- Closes the underside of a drone's front left arm and stands the drone on the ground, 36.5 mm below.
- Datum: u along the arm from its hinge, v toward the side that is outside when folded, z up from this piece's underside.
- The arm is a channel with its lower edge at z 1, outer faces at v -2 and 8.6, and 0.95 mm walls. It ends in a motor cup 18.6 mm across at u 86, v 8. The underside of the cup's floor is at z 5.1; three 3.2 mm screw heads hang from it to z 3.8, at (91.5, 8), (83.3, 3.2) and (83.3, 12.8). Its root has its own floor up to u 17, with an opening from u 10.6.
- Arm bosses, 3.3 mm thick at their roots, end at z 2.7, with 1.1 mm holes at (31, 4.2), (86.6, 2.5) and (86.6, 13.5).
- A lamp window with a 7.9 x 2.9 mm face shines down at (50, 4.2).
- A radio antenna, 2.6 mm thick and 27 mm long, must hang upright, clear of metal.
- Worst landing: the whole 2.4 N on this leg, from any side.
- 50,000 a year; outdoor sun.

Two jobs share one ASA moulding: a 1 mm plate that closes the arm, and a leg under its outer end. That saves a joint where landing loads arrive.

The leg tapers from 8.8 x 9.4 mm to 7.2 mm square, which also gives the tool its draft. It is hollow, with 0.95 mm walls, so the antenna drops in from above and plastic is all that surrounds it. A sideways 2.4 N at the foot makes 2.4 x 36.5 = 88 N mm; on about 55 mm³ that is 1.6 MPa. Two ribs carry the leg's walls on under the motor, so that the thin plate does not take the bending alone. The slanting stretch of each rib passes the arm boss beside it with 0.1 mm of air; 0.16 mm more on its outer face would bite up to 0.05 mm into the boss.

Raised seats meet the arm's three bosses at z 2.7 and sink the screw heads. Four small lips fit inside the channel with 0.1 mm to spare and locate the plate. A tongue fills the opening in the root, and an 8 x 3 mm slot takes the lamp window. Everything draws in one direction, so the tool needs no slide. For that, the slanting stretch of each rib is only 0.9 mm thick at its foot and stands just outside the leg's hollow: 0.15 mm more on its inner face would overhang a corner of the hollow by 0.14 mm and trap the core. The two seats beside the leg are 5.2 mm across for the same reason; at 5.4 mm they would overhang it by 0.03 mm.

The model, in build123d:

```python
"""Front left leg. Drawn with x = u and y = v, then mirrored, so that in the result y = -v; z is 0 at the plate's underside."""

import math
from functools import cache
from build123d import *

WALL = 1.1
SKIN = 0.95  # the wall of the arm's channel and of the leg
DRAFT = 0.6
LEAN = math.tan(math.radians(DRAFT))
SIDES = (1, -1)
MOTOR_U, MOTOR_V = 86, 8  # the rotor axis along and across its beam
FRONT_Z = 36.5
BEAM_IN, BEAM_OUT = -2, 8.6
LID_T = 1.0
WINDOW_U = 11
ROOT_END = 17
CUP_R, CUP_FLOOR = 9.3, 6.2
LID_SCREWS = [(31, 4.2), *((MOTOR_U + 0.6, MOTOR_V + s * 5.5) for s in SIDES)]  # one in the beam, two beside the leg
LAMP_AT = (50, 4.2)
LEG_U, LEG_TOP, LEG_TIP = 90.6, (8.8, 9.4), (7.2, 7.2)


def oblong(x0, x1, y0, y1, r=0):
    return [(x0, y0, r), (x1, y0, r), (x1, y1, r), (x0, y1, r)]


def outline(corners, height, inset=0):
    """Lines and arcs through anticlockwise corners (x, y, radius), moved inward by inset. height: a z, or a function of x and y."""
    lift = lambda p: Vector(p.X, p.Y, height(p.X, p.Y) if callable(height) else height)
    spots, turns, edges = [Vector(c[0], c[1]) for c in corners], [], []
    for k, corner in enumerate(corners):
        a, b = (spots[k] - spots[k - 1]).normalized(), (spots[(k + 1) % len(spots)] - spots[k]).normalized()
        turn = math.atan2(a.cross(b).Z, a.dot(b))
        inward = Vector(-a.Y - b.Y, a.X + b.X).normalized()
        p = spots[k] + inward * (inset / math.cos(turn / 2))
        r = max(corner[2] - inset * math.copysign(1, turn), 0.2) if len(corner) > 2 and corner[2] else 0
        run = r * abs(math.tan(turn / 2))
        turns.append((p - a * run, p + inward * math.copysign(r / math.cos(turn / 2) - r, turn), p + b * run, r))
    for k, (start, middle, end, r) in enumerate(turns):
        edges.append(Edge.make_line(lift(turns[k - 1][2]), lift(start)))
        if r:
            edges.append(Edge.make_three_point_arc(lift(start), lift(middle), lift(end)))
    return Wire(edges)


def stack(corners, *levels):
    """A solid through one outline at several (height, inset)."""
    return Solid.make_loft([outline(corners, *level) for level in levels], ruled=True)


def drafted(corners, root, tip, inset=0):
    """An outline at z = root that narrows by the draft toward z = tip."""
    return stack(corners, (root, inset), (tip, inset + abs(tip - root) * LEAN))


def prism(corners, z0, z1):
    return Solid.extrude(Face(outline(corners, z0)), (0, 0, z1 - z0))


def slab(x0, x1, y0, y1, z0, z1, r=0):
    return prism(oblong(*sorted((x0, x1)), *sorted((y0, y1)), r), z0, z1)


def rod(x, y, d, z0, z1):
    return Solid.make_cylinder(d / 2, z1 - z0, Plane((x, y, z0)))


BEAM_PLAN = [(2, -4.7), (7, BEAM_IN, 7), (81, BEAM_IN, 20), (MOTOR_U, MOTOR_V - CUP_R + 0.15), (MOTOR_U + 2, MOTOR_V), (MOTOR_U - 5.4, MOTOR_V + 7.4), (MOTOR_U - 13.6, BEAM_OUT, 16),
             (3.4, BEAM_OUT, 6), (-3.1, 4), (-2, -2)]
CHANNEL_PLAN = [(WINDOW_U - 1.4, BEAM_IN + 1.2), (24, BEAM_IN), *BEAM_PLAN[2:7], (24, BEAM_OUT), (WINDOW_U - 1.4, BEAM_OUT - 0.55)]  # the walls thicken toward the root
TIP_PLAN = oblong(MOTOR_U + 7, MOTOR_U + CUP_R + 0.6, MOTOR_V - 3, MOTOR_V + 3, 1.2)
LEG_RIB = [(-7.4, 1.5), (-0.8, 1.5), (2.8, 3.75), (5.6, 3.75), (5.6, 4.95), (3, 4.95), (-0.3, 2.9), (-7.4, 2.9)]  # from the rotor axis; it slants between the leg's hollow and the arm's boss, clear of both
LID_BOSS = 2.7  # where the bosses of an arm and its cover meet


def leg_body(length, wall=0.0):
    """A tapered post under the outer half of the cup, or with wall its hollow."""
    top, tip = LEG_TOP, LEG_TIP
    section = lambda u, size, r, z, inset: outline(oblong(u - size[0] / 2, u + size[0] / 2, MOTOR_V - size[1] / 2, MOTOR_V + size[1] / 2, r), z, inset + wall)
    rows = [section(LEG_U, top, 3.3, LID_T + 0.1 if wall else 0, 0), section(LEG_U + 0.4, tip, 2.7, -length + (wall or 0.7), 0)]
    return Solid.make_loft(rows if wall else [*rows, section(LEG_U + 0.4, tip, 2.7, -length, 0.7)], ruled=True)


def lens_slot(less=0.0):
    u, v = LAMP_AT
    return oblong(u - 4 + less, u + 4 - less, v - 1.5 + less, v + 1.5 - less, 1.2 - less)


@cache
def arm_cover_shape(leg):
    """Closes the channel, and carries the leg."""
    with BuildPart() as lid:
        with BuildSketch():
            add([Face(outline(BEAM_PLAN, 0)), Face(outline(TIP_PLAN, 0))])
            with Locations((MOTOR_U, MOTOR_V)):
                Circle(CUP_R)
            add([Face(outline(oblong(-9, ROOT_END + 0.1, -9, 9), 0)), Face(outline(lens_slot(), 0))], mode=Mode.SUBTRACT)
            add(Face(outline(CHANNEL_PLAN, 0, SKIN + 0.1)) & Face(outline(oblong(0, ROOT_END + 1, -9, 9), 0)))
        extrude(amount=LID_T)
        add(leg_body(leg))
        # Screw seats, lips that locate it in the channel, and two ribs that carry the leg's walls on under the motor
        in_cup = rod(MOTOR_U, MOTOR_V, 2 * (CUP_R - WALL - 0.1), 0, CUP_FLOOR)
        add([rod(*LID_SCREWS[0], 5.2, LID_T, LID_BOSS), *(rod(u, v, 5.2, LID_T, LID_BOSS) & in_cup for u, v in LID_SCREWS[1:])])
        add([slab(u, u + 6, v, v + 0.9, LID_T, LID_T + 1) for u in (36, 60) for v in (BEAM_IN + SKIN + 0.1, BEAM_OUT - SKIN - 1)])
        brace = drafted([(MOTOR_U + u, MOTOR_V + v) for u, v in LEG_RIB], LID_T, CUP_FLOOR - WALL - 0.2)
        add([brace, brace.mirror(Plane.XZ.offset(-MOTOR_V))])
        add([leg_body(leg, SKIN), *(s for u, v in LID_SCREWS for s in (rod(u, v, 3, -1, LID_BOSS - WALL), rod(u, v, 1.6, 0, 4)))], mode=Mode.SUBTRACT)
    return lid.part


shape = arm_cover_shape(FRONT_Z)

with BuildPart() as piece:
    add(shape)
    mirror(about=Plane.XZ, mode=Mode.REPLACE)

result = piece.part
```
